This part joins the two motors of a drone's camera gimbal. Origin on the roll axis, which runs along y; forward is −y, up is +z.

The roll motor's turning face lies at y = −31 and has four M2 threads on a 12 mm circle, at 45 degrees to the axes. The pitch motor's fixed face lies at x = 32.7, its axis at y = −88.3, z = 2, with four M2 threads on 14 mm, also at 45 degrees. An M2 post, 4 mm thick, stands beside it at y = −73.6, z = 12.3 as the pitch stop.

Camera and tray swing within 35 mm of the pitch axis, at x below 20. Other cameras will be used, so the whole must shift 2.5 mm each way along x for balance.

A fixed 3 mm pin, parallel to the roll axis and 18.5 mm above it, ends at y = −33. The part must meet it between 48 and 55 degrees of roll, either way. About 150 g hang at the pitch axis, at up to 26 m/s². 1,000 a year.

Two motor faces at right angles make this an angle: 2 mm sheet of 5052, laser-cut and bent once with a 2 mm inner radius. No die is needed.

One leg lies on the roll motor and the other runs forward outside the pitch motor, clear of the camera. Both are 20 mm wide, and the forward one steps up 2 mm to the pitch axis. Two slots, 2.4 mm wide, replace round holes at the roll motor and give 2.5 mm of shift each way. The pitch motor has four 2.4 mm holes, and a small lobe carries the post.

The leg's edge lies 10 mm from the roll axis, so it meets the pin where 18.5 cos φ = 11.5, at 52 degrees. Contact is 14.5 mm along the leg. The free end therefore runs to 20 mm, which is enough even when shifted and with its corners rounded.

The load twists the rear leg with 0.15 × 26 × 57 = 222 N mm. Beside the two slots 15.2 mm of its width remain, which gives 3 × 222/(15.2 × 2²) = 11 MPa, far below yield.

The model, in FreeCAD:

```python
"""Roll bracket. Drawn in place in x and y; z = 0 is the height of the roll axis."""

import math

import FreeCAD as App
import Part
from FreeCAD import Vector

M2_CLEAR = 2.4
SHEET_T, BEND_R = 2, 2
PITCH_Y = -88.3
PITCH_RISE = 2
HANGER_Y = -18
PITCH_POST_R = 18
PITCH_POST_ANGLE = 35
PITCH_POST_D = 4
GM_L = 13
GM_BASE_PCD = 14
GM_ROTOR_PCD = 12
BRACKET_W = 20
BRACKET_TAIL, ROLL_TRIM = 20, 2.5  # the bracket slides on slots, to balance another camera
CAMERA_W = 59
CAMERA_X = -11.8
TRAY_X = CAMERA_X + CAMERA_W / 2  # inner face of the tray's side
BRACKET_SIDE_X = TRAY_X + SHEET_T + GM_L  # inner face of the roll bracket's side
BRACKET_Y = HANGER_Y - GM_L  # the roll motor's face


def polar(radius, degrees):
    return radius * math.cos(math.radians(degrees)), radius * math.sin(math.radians(degrees))


def pair(x, y):
    return [(x, y), (x, -y)]


GM_BASE_HOLES = [polar(GM_BASE_PCD / 2, 45 + 90 * k) for k in range(4)]
GM_ROTOR_HOLES = [polar(GM_ROTOR_PCD / 2, 45 + 90 * k) for k in range(4)]
PITCH_POST = polar(PITCH_POST_R, PITCH_POST_ANGLE)  # y and z from the pitch axis


def angle_section(x0, back, side, y1):
    """A sheet with one bend, from above: a leg along x whose rear face lies at y = back, and a leg running forward whose inner face lies at x = side."""
    points = [(x0, back), (x0, back - SHEET_T), (side, back - SHEET_T), (side, y1), (side + SHEET_T, y1), (side + SHEET_T, back)]
    outline = Part.makePolygon([Vector(x, y, -BRACKET_W) for x, y in points + points[:1]])
    sheet = Part.Face(outline).extrude(Vector(0, 0, 2 * BRACKET_W))
    for x, y, radius in [(side, back - SHEET_T, BEND_R), (side + SHEET_T, back, BEND_R + SHEET_T)]:
        corner = Vector(x, y, 0)
        sheet = sheet.makeFillet(radius, [e for e in sheet.Edges if e.CenterOfMass.distanceToPoint(corner) < 0.01])
    return sheet


def bracket_side():
    """The roll bracket's side from +x: y, and z from the roll axis."""
    r, post = BRACKET_W / 2, (PITCH_Y + PITCH_POST[0], PITCH_RISE + PITCH_POST[1])
    root, bend = PITCH_Y + 2.5 * r, BRACKET_Y - r
    top = PITCH_RISE + r
    half = math.sqrt(PITCH_POST_D**2 - (top - post[1]) ** 2)  # half the post's width at the top edge
    x0, length = -2 * BRACKET_SIDE_X, 4 * BRACKET_SIDE_X

    def at(y, z):
        return Vector(x0, y, z)

    lower = Part.makePolygon([at(PITCH_Y, PITCH_RISE - r), at(root, PITCH_RISE - r), at(bend, -r), at(0, -r), at(0, r), at(bend, r), at(root, top), at(post[0] + half, top)])
    post_arc = Part.Arc(at(post[0] + half, top), at(post[0], post[1] + PITCH_POST_D), at(post[0] - half, top))
    upper = Part.LineSegment(at(post[0] - half, top), at(PITCH_Y, top))
    end_arc = Part.Arc(at(PITCH_Y, top), at(PITCH_Y - r, PITCH_RISE), at(PITCH_Y, PITCH_RISE - r))
    outline = Part.Wire(lower.Edges + [post_arc.toShape(), upper.toShape(), end_arc.toShape()])
    side = Part.Face(outline).extrude(Vector(length, 0, 0))

    # both feet of the post, and the corner at the root
    corners = [e for e in side.Edges if e.BoundBox.XLength > 1 and abs(e.CenterOfMass.z - top) < 0.01 and e.CenterOfMass.y > PITCH_Y + 1]
    side = side.makeFillet(2, corners)

    for y, z in [post] + [(PITCH_Y + y, PITCH_RISE + z) for y, z in GM_BASE_HOLES]:
        side = side.cut(Part.makeCylinder(M2_CLEAR / 2, length, at(y, z), Vector(1, 0, 0)))
    return side


def slot(x, z, spacing, width):
    """A slot along x through the sheet at the roll motor's face."""
    a, r = spacing / 2, width / 2

    def at(dx, dz):
        return Vector(x + dx, BRACKET_Y, z + dz)

    outline = Part.Wire([
        Part.LineSegment(at(-a, -r), at(a, -r)).toShape(),
        Part.Arc(at(a, -r), at(a + r, 0), at(a, r)).toShape(),
        Part.LineSegment(at(a, r), at(-a, r)).toShape(),
        Part.Arc(at(-a, r), at(-a - r, 0), at(-a, -r)).toShape(),
    ])
    return Part.Face(outline).extrude(Vector(0, -SHEET_T, 0))


rotor_x, rotor_z = GM_ROTOR_HOLES[0]
bracket = angle_section(-BRACKET_TAIL, BRACKET_Y, BRACKET_SIDE_X, PITCH_Y - BRACKET_W)
bracket = bracket.common(bracket_side()).removeSplitter()
tail_edges = [e for e in bracket.Edges if e.BoundBox.XMax < -BRACKET_TAIL + 0.01 and e.BoundBox.YLength > 1]
bracket = bracket.makeFillet(2, tail_edges)
for x, z in pair(0, rotor_z):
    bracket = bracket.cut(slot(x, z, 2 * (rotor_x + ROLL_TRIM), M2_CLEAR))

result = bracket
Part.show(result)
```
